Close the top and the back of a battery's control box. Origin: centre of the front edge, at the box's underside. The frame is 520 wide and 740 deep, with 40 mm square posts at the corners. Posts and side rails end at z = 163.5, and the rails have M4 threads at x = ±248, y = 140 and 600. The front panel's top edge is at z = 165, its rear face at y = 0; the lid should not stand above it.

At the rear the floor turns up into a 20 mm lip between the posts, whose inner face is at y = 738. Live bars at up to 934 V run just behind the panel, at y = 26 to 30, with their tops at z = 137. The panel's display has a plastic body 40 mm in diameter, centred at x = -87, which reaches back to y = 14; its top is at z = 147. Somebody will lean a hand on the front edge: allow 500 N in the middle, and 8 mm must remain to the bars. It should open only with a tool, and its screws must earth it. Volume is 2,000 a year.

One sheet covers both faces: 1.5 mm steel over the top, folded down into the rear wall. The wall is 439 mm wide to pass between the posts, and it tucks in before the floor's lip. The sheet also caps the posts, and four M4 screws hold it to the rails.

The front edge is the weak place, as it spans 440 mm between posts with live bars below. I fold it into a channel 15 mm high and 12 mm deep, with a second moment of about 1,900 mm⁴. Under 500 N it bends about 2.3 mm as a simple beam. The stress is then about 220 N/mm², near this soft steel's yield, so the edge may keep a slight bend; that is to be tested. The sheet starts 26 mm above the bars, which leaves 18 mm for bending before the 8 mm is touched. The channel ends at y = 12, which is 14 mm in front of the bars.

The display is nearer, and sets the channel's height. A channel 17 mm high and 9 mm deep is about as stiff, but its underside is only 1 mm above the display, and under 500 N it sinks about 1.7 mm there, so it lands on the display. At 15 mm high the channel starts 3 mm above the display and sinks about 1.8 mm there, which leaves about 1 mm. The greater depth makes up for the lost height.

Laser cutting and folding suit 2,000 a year, with a powder coat to finish. The coat is masked under the four screw heads, as the lid is earthed through these bare seats.

CAD program (CadQuery, mm):

```python
"""Box lid. Its front edge is folded into a channel, so that no hand presses it down to the output bars"""

import cadquery as cq

FRAME_W = 520
FRAME_D = 740
SIDES = (-1, 1)
CLEAR = {3: 3.4, 4: 4.5, 5: 5.5, 6: 6.6, 8: 9}  # clearance holes, ISO 273 medium
TUBE = 40
CASE_W = FRAME_W - 2 * TUBE
TRAY_T = 2
LID_T = 1.5
BOX_H = 165
BOX_LID_SCREWS = [(s * 248, FRAME_D / 2 + k * 230) for s in SIDES for k in SIDES]
BOX_LID_BEAM = (12, 15)  # deep and high; its underside stays clear of the panel's display


def block(width, y0, y1):
    """A box in the top sheet, centred in x, between y0 and y1."""
    return cq.Workplane(origin=(0, y0, BOX_H - LID_T)).box(width, y1 - y0, LID_T, centered=(True, False, False))


def lid_shell(height):
    """The top between the posts, folded down into the rear wall, which tucks in before the tray's lip"""
    t, front, rear, bottom = LID_T, 3 * LID_T, FRAME_D - TRAY_T, 2 * TRAY_T + 0.5
    width = CASE_W - 1
    return (
        cq.Workplane("YZ", origin=(-width / 2, 0, 0))
        .moveTo(front, height)
        .hLineTo(rear - 2 * t)
        .tangentArcPoint((2 * t, -2 * t))
        .vLineTo(bottom)
        .hLine(-t)
        .vLineTo(height - 2 * t)
        .tangentArcPoint((-t, t))
        .hLineTo(front)
        .close()
        .extrude(width)
        .edges("|Y and <Z").fillet(1.5)
    )


t, (deep, high) = LID_T, BOX_LID_BEAM
between = FRAME_W - 2 * TUBE

# The top sheet, which caps all four posts and has the screws' holes
plate = (
    block(FRAME_W, 0, FRAME_D)
    .cut(block(between + 2 * t, 0, 3 * t))
    .cut(block(CASE_W + 2, FRAME_D - TRAY_T - 3 * t, FRAME_D))
    .edges("|Z and (<Y or >Y)").fillet(1.5)
    .faces(">Z").workplane(origin=(0, 0, BOX_H))
    .pushPoints(BOX_LID_SCREWS)
    .hole(CLEAR[4])
)

channel = (
    cq.Workplane("YZ", origin=(-(between - t) / 2, 0, 0))
    .moveTo(deep, BOX_H)
    .hLineTo(2 * t)
    .tangentArcPoint((-2 * t, -2 * t))
    .vLineTo(BOX_H - high + 2 * t)
    .tangentArcPoint((2 * t, -2 * t))
    .hLineTo(deep)
    .vLine(t)
    .hLineTo(2 * t)
    .tangentArcPoint((-t, t))
    .vLineTo(BOX_H - 2 * t)
    .tangentArcPoint((t, t))
    .hLineTo(deep)
    .close()
    .extrude(between - t)
    .edges("|Z and >Y").fillet(1.5)
)

result = plate.union(lid_shell(BOX_H)).union(channel)
```
